This lever latches a drone's folding arm. It must snap shut by itself as the arm is raised, hold without play, and open with a gloved finger.

Datum is its 5 mm pivot pin; x runs outward along the arm, z up. It sits in a slot 6.4 mm wide, with its floor at z −8.5. On the inner casting it catches a 6 mm pin at x −24, z −14, in a slot 7.6 mm wide with its floor at z −22.5. That pin is an eccentric of 42CrMo4 steel: a key shifts it along the line of pull by up to 0.5 mm either way. A 5 mm safety pin crosses above its nose at x −44, z −6. A spring, 10 mm outside and 7.6 inside, pushes up with 27 N at x 18, z 9.5.

Thrust closes the joint, so the latch carries only the arm: 21 N m about a hinge 47 mm from the line of pull. At 3 g that is 1.3 kN. Outdoors, 1200 a year.

All its work lies in one plane, so it is a flat profile, laser cut from 6 mm stainless 420. It is hardened, because the seat and nose slide on a steel pin. The round catch pin touches the seat along a line, at 1.3 kN with a Hertz pressure of 1.5 GPa. Steel begins to yield under a line at 1.8 times its yield strength. The hardened lever, with some 1300 MPa, has ample room; the pin needs 860 MPa, so it must be heat-treated to 900 or more. The pivot bore is ground to 5.03 mm after hardening.

The hook's seat is a spiral that rises at 4°. Its slope, 0.07, is below the friction of steel on steel, so the spring pulls it tight, it takes up wear, and the load can't push it open. The seat runs on 8° past the pin. Under the nose a slanting edge rides up on the pin as the arm rises.

The nose's top lies 0.5 mm under the safety pin, which blocks lifting. On so slight a slope 0.025 mm at the catch moves the nose by 0.5 mm, so this gap is set with the eccentric at assembly. The handle reaches 91 mm from the pivot, so the spring resists with only 27 × 18 / 91 = 5 N at first, and with some 10 N at full lift, where its 4.5 N/mm are pressed 5 mm further; friction at the loaded seat comes on top. A small tab centres the spring.

CAD program (build123d, mm):

```python
"""Fold lever. Drawn about its pivot, with the brief's z along Y. The _AT, SPRING_ and SLOT_FLOOR values count from the joint's butt faces and the arm tube's axis instead. The flat underside of the nose rides up on the pin as the arm is raised. The seat is a self-locking spiral, which draws the butt faces together and takes up wear."""

from math import asin, cos, degrees, radians, sin, tan
from build123d import *

CUT = Mode.SUBTRACT
PIN_D = 5
CATCH_AT = (-13, 25)
CATCH_D = 6
LEVER_AT = (11, 39)
LEVER_T = 6
SLOT_FLOOR = 30.5
LEVER_LIFT, LEVER_DROP, HOOK_LAP, WEDGE = 18, 6, 8, 4  # degrees: up to its stop, down to its rest, the beak past the pin, the seat's slope
LOCK_AT = (-33, 33)
SPRING_X = 29
SPRING_Z = (SLOT_FLOOR, 48.5)
LEVER_BORE = PIN_D + 0.03


def polar(r, angle):
    return r * cos(radians(angle)), r * sin(radians(angle))


def holes(places, d):
    """Round holes of a sketch."""
    with Locations(*places):
        Circle(d / 2, mode=CUT)


def sheet(outline, thickness):
    """A piece cut from sheet."""
    with BuildPart() as piece:
        extrude(outline, thickness)
    return piece.part


CATCH, LOCK = Vector(CATCH_AT) - Vector(LEVER_AT), Vector(LOCK_AT) - Vector(LEVER_AT)  # from the lever's pivot
CATCH_ANGLE = 180 + degrees(asin(-CATCH.Y / CATCH.length))


def on_seat(turn):
    """A point of the hook's seat, so many degrees from the pin toward the beak."""
    return polar((CATCH.length + CATCH_D / 2 + 0.01) * (1 + radians(turn) * tan(radians(WEDGE))), CATCH_ANGLE + turn)


def on_floor(x, turn):
    """The corner of the lever that meets the slot's floor after that turn."""
    return x, (SLOT_FLOOR - LEVER_AT[1] - x * sin(radians(turn))) / cos(radians(turn))


beak, throat, nose = on_seat(HOOK_LAP), -LEVER_DROP - 7, LOCK.Y - PIN_D / 2 - 0.5
spring, tail = SPRING_X - LEVER_AT[0], SPRING_Z[1] - LEVER_AT[1]
with BuildSketch() as outline:
    with BuildLine():
        Polyline(beak, (beak[0] - 1.5, beak[1] - 0.3), (LOCK.X - 7, nose - 6), (LOCK.X - 7, nose), (LOCK.X + 6, nose), (-33, -2), (-33, 6), (-70, 23), (-91, 22), (-91, 25),
                 (-79, 26), (-78, 30), (-70, 30), (-10, 8), (2, 8), (9, tail + 5), (spring + 5, tail + 4), (spring + 5, tail),
                 (spring + 2, tail), (spring + 2, tail - 3), (spring - 2, tail - 3), (spring - 2, tail), (spring - 7, tail),
                 on_floor(9, -LEVER_LIFT), on_floor(-12, LEVER_DROP), polar(CATCH.length - 4, CATCH_ANGLE + throat), on_seat(throat))
        ThreePointArc(on_seat(throat), on_seat(0), beak)
    make_face()
    for corner, radius in ((on_seat(throat), 2), ((-33, -2), 2), ((-33, 6), 2), ((-79, 26), 1), ((spring + 2, tail), 0.5), ((spring - 2, tail), 0.5)):
        fillet(outline.vertices().sort_by_distance(corner)[0], radius)
    holes([(0, 0)], LEVER_BORE)

result = sheet(outline.sketch, LEVER_T)
```
